- Fixed anchor for the levelling rod of a robot arm; its foot also houses the cables on their way to the arm.
- Datum: turning axis at floor level, X forward, Y up, Z sideways.
- Turret pad at Z 132: four M10 threads at (-72, 242), (-20, 198), (84, 198), (34, 262); 8 mm locating pins at (-34, 262), (40, 198). Cables enter by a window, X -84 to -38, Y 184 to 215.
- Rod pin at (-77, 531.5): flange 46 mm, seated at Z 148 facing the turret's side, three M6 screws on 34 mm from the other side. Rod force 9 kN at Z 122, from 5° to 130° above forward.
- Cables leave in a 38 mm sleeve from (78, 271), rising 24°, at Z 171, through a rubber grommet 18 × 34 × 44 mm, in which the sleeve's end is drawn tight round their 22 mm bundle.
- A flat cover closes the cable room at Z 192.
- 300 a year.

One casting can be both bracket and cable box, which saves a joint in the rod's load path. I sand-cast it flat in A356 with one core, have it heat treated, and mill it from its two faces only.

The upper part is a plate 24 mm thick with 8 mm rims and a 10 mm web, opened by two windows. The worst pull is nearly level: 9 kN × 234 mm down to the box's top edge is 2.1 kN m. With the rims about 130 mm apart that is 16 kN in each, or some 85 MPa. Bending beside the windows, and the twist from a rod running 34 mm off the plate's middle, come on top, so this is a piece to test.

The box walls are about 12 mm, thick enough for the cover's threads. Two posts inside carry the cover's middle. By itself the lower one would stand only 1.5 mm from the box's bottom wall, and the core can't hold a fin of sand so thin. So a web 15 mm wide, as wide as the post, joins it to that wall over its full height. Four M10 screws clamp the sole, and the pins take what friction doesn't. The grommet drops into a widened place in the sleeve's throat.

CAD program (CadQuery, mm):

```python
"""Horn."""

import math
import cadquery as cq

SHOULDER = (146, 418)
REAR_CRANK = (250, 153)
DRAFT, STOCK = 1.5, 3
LEAD = 0.6
PITCH = {4: 0.7, 5: 0.8}
CLEARANCE = {6: 6.6, 10: 11}
COUNTERBORE = {6: 11}
DRILL_POINT = 140


def polar(radius, angle, about=(0, 0)):
    return about[0] + radius * math.cos(math.radians(angle)), about[1] + radius * math.sin(math.radians(angle))


def ring(pcd, count, start=0, about=(0, 0)):
    """Spots evenly spaced on a circle."""
    return [polar(pcd / 2, start + 360 * k / count, about) for k in range(count)]


def corners(x, y, about=(0, 0)):
    return [(about[0] + i * x, about[1] + j * y) for i, j in ((1, 1), (-1, 1), (-1, -1), (1, -1))]


HORN_PIN = polar(*REAR_CRANK, SHOULDER)


def belt_path(circles):
    """A closed outline laid anticlockwise round circles (x, y, radius, bow). bow is the radius of the run to the next circle: hollow if positive,
    bulging if negative, straight if left off. A negative radius is an inside corner. Gives (start, end, centre, radius) of each line and arc;
    an arc's radius is positive if it turns left."""
    runs = []
    for (x0, y0, r0, *bow), (x1, y1, r1, *_) in zip(circles, [*circles[1:], circles[0]]):
        a, b = complex(x0, y0), complex(x1, y1)
        span, along = abs(b - a), (b - a) / abs(b - a)
        if bow and bow[0]:
            bow = bow[0]
            forward = ((bow + r0) ** 2 - (bow + r1) ** 2 + span ** 2) / (2 * span)
            centre = a + along * complex(forward, -math.copysign(math.sqrt((bow + r0) ** 2 - forward ** 2), bow))
            runs.append((a + (centre - a) * r0 / (bow + r0), b + (centre - b) * r1 / (bow + r1), centre, -bow))
        else:
            out = along * complex((r0 - r1) / span, -math.sqrt(1 - ((r0 - r1) / span) ** 2))
            runs.append((a + out * r0, b + out * r1, None, 0))
    path = []
    for (x, y, r, *_), before, run in zip(circles, [runs[-1], *runs], runs):
        path += [(before[1], run[0], complex(x, y), r), run]
    return path


def belt(circles):
    path = belt_path(circles)
    outline = cq.Workplane("XY").moveTo(path[0][0].real, path[0][0].imag)
    for start, end, centre, radius in path:
        if centre is None:
            outline = outline.lineTo(end.real, end.imag)
        else:
            middle = centre - 1j * radius * (end - start) / abs(end - start)
            outline = outline.threePointArc((middle.real, middle.imag), (end.real, end.imag))
    return outline.close().val()


def inset(circles, by):
    return [(x, y, r - by, *[bow + by if bow else 0 for bow in rest]) for x, y, r, *rest in circles]


def oblong(x0, y0, x1, y1, radius):
    return [(x, y, radius) for x, y in corners((x1 - x0) / 2 - radius, (y1 - y0) / 2 - radius, ((x0 + x1) / 2, (y0 + y1) / 2))]


def swung(circles, angle, about=(0, 0)):
    """An outline, or spots, turned by an angle and set at about."""
    return [(*polar(y, angle + 90, polar(x, angle, about)), *rest) for x, y, *rest in circles]


def disc(radius, at=(0, 0)):
    return cq.Wire.makeCircle(radius, cq.Vector(at[0], at[1], 0), cq.Vector(0, 0, 1))


def field(circles, rim, corner, bosses):
    """The sunk field inside a rim. It runs round the inner side of the first bosses circles, with rounded corners."""
    sunk, runs, out = inset(circles, rim), belt_path(circles)[1::2], []
    for k, (x, y, radius, *_) in enumerate(circles[:bosses]):
        boss, reach = complex(x, y), radius + 0.5 + corner
        for run, neighbour, bow in ((runs[k - 1], circles[k - 1], radius + 0.5), (runs[k], circles[(k + 1) % len(circles)], sunk[k][3])):
            span = abs(run[2] - boss)
            forward = (reach ** 2 - (rim + corner - run[3]) ** 2 + span ** 2) / (2 * span)
            both = [boss + (run[2] - boss) / span * complex(forward, side * math.sqrt(reach ** 2 - forward ** 2)) for side in (1, -1)]
            centre = min(both, key=lambda p: abs(p - complex(*neighbour[:2])))
            out.append((centre.real, centre.imag, corner, bow))
    return out + sunk[bosses:]


def drafted(outline, root, tip, edge=0, draft=DRAFT):
    """A prism that narrows from the level root to the level tip, where its edge is rounded: a boss or, taken away, a pocket."""
    prism = cq.Workplane("XY").add(outline).toPending().extrude(abs(tip - root), taper=draft)
    if edge:
        prism = prism.faces(">Z").edges().fillet(edge)
    if tip < root:
        prism = prism.mirror("XY")
    return prism.translate((0, 0, root))


def slab(outline, back, parting, front, edge=0, draft=DRAFT):
    """A plate with draft both ways from its parting."""
    return drafted(outline, parting, back, edge, draft).union(drafted(outline, parting, front, edge, draft))


def window(outline, back, parting, front):
    """The two halves of a cast opening, narrowest at the parting."""
    reach = max(parting - back, front - parting)
    return drafted(outline, parting - reach, parting).union(drafted(outline, parting + reach, parting))


def rims(part, level):
    """The edges of the pockets and windows in the flat faces at a level."""
    return [edge for face in part.faces("|Z").vals() if abs(face.Center().z - level) < 0.01 for wire in face.innerWires() for edge in wire.Edges()]


def bores(spots, d, bottom, top):
    """Straight round cutters between two levels."""
    return cq.Workplane("XY", origin=(0, 0, bottom)).pushPoints(spots).circle(d / 2).extrude(top - bottom)


def turned(points, spots):
    """Solids of revolution from (radius, height) points, one at each spot."""
    tool = cq.Workplane("XZ").polyline(points).close().revolve(360, (0, 0, 0), (0, 1, 0)).val()
    return cq.Workplane("XY").pushPoints(spots).eachpoint(lambda place: tool.moved(place))


def tapped(spots, d, level, depth):
    """Blind tapped holes down from a level; the tap drill goes two pitches deeper."""
    r, core, drilled = d / 2, d / 2 - PITCH[d] / 2, depth + 2 * PITCH[d]
    tip = core / math.tan(math.radians(DRILL_POINT / 2))
    return turned([(0, level - drilled - tip), (core, level - drilled), (core, level - depth), (r, level - depth), (r, level), (0, level)], spots)


PAD = 132
CABLE_WINDOW = oblong(-84, 184, -38, 215, 10)
HORN_SCREWS, HORN_DOWELS = [(-72, 242), (-20, 198), (84, 198), (34, 262)], [(-34, 262), (40, 198)]
DOWEL_HEAD = 8
PLATE_BACK, PLATE_PARTING, PLATE_FRONT, WEB, RIM = 144, 156, 168, 10, 8
PIN_BOSS, PIN_BOSS_FRONT, PIN_DISH, PIN_DISH_FLOOR, PIN_HEAD_SEAT = 31, 174, 26, 170, 163.5
PIN_FLANGE_D = 46
PIN_PILOT = 4
PIN_PCD = 34


def ribbed_plate(outline, bosses, windows, pins):
    """bosses: how many of the outline's first circles stand full height."""
    plate = slab(belt(outline), PLATE_BACK, PLATE_PARTING, PLATE_FRONT, 2.5)
    sunk = belt(field(outline, RIM, 5, bosses))
    for side in (1, -1):
        plate = plate.cut(drafted(sunk, PLATE_PARTING + side * 13, PLATE_PARTING + side * WEB / 2, 3))
    plate = plate.newObject(rims(plate, PLATE_FRONT) + rims(plate, PLATE_BACK)).fillet(2)
    for opening in windows:
        plate = plate.cut(window(belt(opening), PLATE_BACK, PLATE_PARTING, PLATE_FRONT))
    for centre in pins:
        plate = (
            plate.union(drafted(disc(PIN_BOSS - 0.8, centre), PLATE_PARTING + 2, PIN_BOSS_FRONT, 1.5))
            .cut(drafted(disc(PIN_DISH, centre), PIN_BOSS_FRONT + 1, PIN_DISH_FLOOR, 2, 10))
            .union(drafted(disc(PIN_BOSS - 3, centre), PLATE_BACK + 1, PLATE_BACK - 1 - STOCK, 1))
        )
    return plate


HORN_OUTLINE = [(*HORN_PIN, PIN_BOSS, -640), (-111, 270, 14), (-4, 270, 14), (-4, 298, 14, 330)]
HORN_WINDOWS = ([(-90, 483, 5, -300), (-101, 427, 5), (-77, 434, 5), (-79, 484, 5)], [(-103, 383, 5, -400), (-101, 312, 5), (-48, 339, 5), (-69, 390, 5)])
COVER_OUTLINE = [(110, 179, 5), (110, 256, 5), (49, 292, 5), (-49, 292, 5), (-110, 256, 5), (-110, 179, 5)]
CABLE_BOX_FRONT = 192
CABLE_BOX_BACK = 10
CABLE_BOX_ROOM = [(97, 192, 6), (97, 249, 6), (45, 279, 6), (-45, 279, 6), (-97, 249, 6), (-97, 192, 6)]
COVER_SCREWS = [(side * x, y) for side in (1, -1) for x, y in ((108, 181), (108, 254), (47, 290))]
COVER_POSTS = [(0, 195), (0, 258)]
SLEEVE_D, SLEEVE_MOUTH, SLEEVE_RISE, SLEEVE_PLANE = 38, (78, 271), 24, 171
GROMMET_AT, GROMMET_SIZE, GROMMET_FLOOR, THROAT = -19, (18, 34), 150, 26  # along the mouth, behind it; the grommet sits in a wider place of the throat


def horn_outside():
    plate = ribbed_plate(HORN_OUTLINE, 1, HORN_WINDOWS, [HORN_PIN])
    box = slab(belt(inset(COVER_OUTLINE, -0.5)), PAD - STOCK, PLATE_PARTING, CABLE_BOX_FRONT + STOCK, 2)

    def joint(edge):
        """Whether an edge lies where the plate runs into the cable box."""
        middle = cq.Vertex.makeVertex(*edge.positionAt(0.5).toTuple())
        return max(middle.distance(plate.val()), middle.distance(box.val())) < 0.01

    return plate.union(box).edges().filter(joint).fillet(2)


def horn_core():
    """The cable box's room with its two posts, the window in its back, and the sleeve's mouth with the grommet's throat; and their prints."""
    along = lambda start, end, width, radius: belt(swung(oblong(start, -width / 2, end, width / 2, radius), SLEEVE_RISE, SLEEVE_MOUTH))
    (length, width), floor = GROMMET_SIZE, PAD + CABLE_BOX_BACK + 2
    core = slab(belt(CABLE_BOX_ROOM), floor, PLATE_PARTING, CABLE_BOX_FRONT + 25, 4)
    # a web joins the lower post to the bottom wall
    for outline in (along(GROMMET_AT - 14, 40, SLEEVE_D + 19, 4), belt([(*COVER_POSTS[0], 7.5), (0, 180, 7.5)]), disc(7.5, COVER_POSTS[1])):
        core = core.cut(drafted(outline, floor - 1, CABLE_BOX_FRONT + STOCK, draft=1.1))
    return (
        core.union(drafted(belt(CABLE_WINDOW), PLATE_PARTING - 6, PAD - 22))
        .union(slab(along(GROMMET_AT + 14, 55, SLEEVE_D + 4, 5), SLEEVE_PLANE - SLEEVE_D / 2 - 2, PLATE_PARTING, CABLE_BOX_FRONT + 18, 3))
        .union(drafted(along(GROMMET_AT - 20, GROMMET_AT + 20, THROAT, 3), CABLE_BOX_FRONT + 16, SLEEVE_PLANE - THROAT / 2, 2, 1.1))
        .union(drafted(along(GROMMET_AT - length / 2 - 1, GROMMET_AT + length / 2 + 1, width + 1, 3), CABLE_BOX_FRONT + 14, GROMMET_FLOOR, 1, 1.1))
    )


horn = horn_outside().cut(horn_core())

# From the back: the sole with its dowel and screw holes, and the pin's seat
sole = belt(inset(COVER_OUTLINE, -2))
pin_face = PLATE_BACK - 1
pin_screws = ring(PIN_PCD, 3, 90, HORN_PIN)
pilot_r, pilot_floor = PIN_FLANGE_D / 2, pin_face + PIN_PILOT + 1
pilot = [(0, pin_face), (pilot_r + LEAD, pin_face), (pilot_r, pin_face + LEAD), (pilot_r, pilot_floor), (0, pilot_floor)]
horn = (
    horn.cut(drafted(sole, PAD, PAD - STOCK - 1, draft=0))
    .cut(bores(HORN_DOWELS, DOWEL_HEAD, PAD, PAD + CABLE_BOX_BACK + 3))
    .cut(bores(HORN_SCREWS, CLEARANCE[10], PAD, PAD + CABLE_BOX_BACK + 3))
    .cut(bores([HORN_PIN], 2 * PIN_BOSS, pin_face - STOCK - 2, pin_face))
    .cut(turned(pilot, [HORN_PIN]))
    .cut(bores(pin_screws, COUNTERBORE[6], PIN_HEAD_SEAT, PIN_DISH_FLOOR))
    .cut(bores(pin_screws, CLEARANCE[6], PLATE_BACK - 4, PIN_HEAD_SEAT))
)

# From the front: the cover's face, the screw seats and the tapped holes
horn = (
    horn.cut(drafted(sole, CABLE_BOX_FRONT, CABLE_BOX_FRONT + STOCK + 1, draft=0))
    .cut(bores(HORN_SCREWS, 20, PAD + CABLE_BOX_BACK, PAD + CABLE_BOX_BACK + 3))
    .cut(tapped(COVER_SCREWS, 4, CABLE_BOX_FRONT, 11))
    .cut(tapped(COVER_POSTS, 5, CABLE_BOX_FRONT, 12))
)

result = horn
```
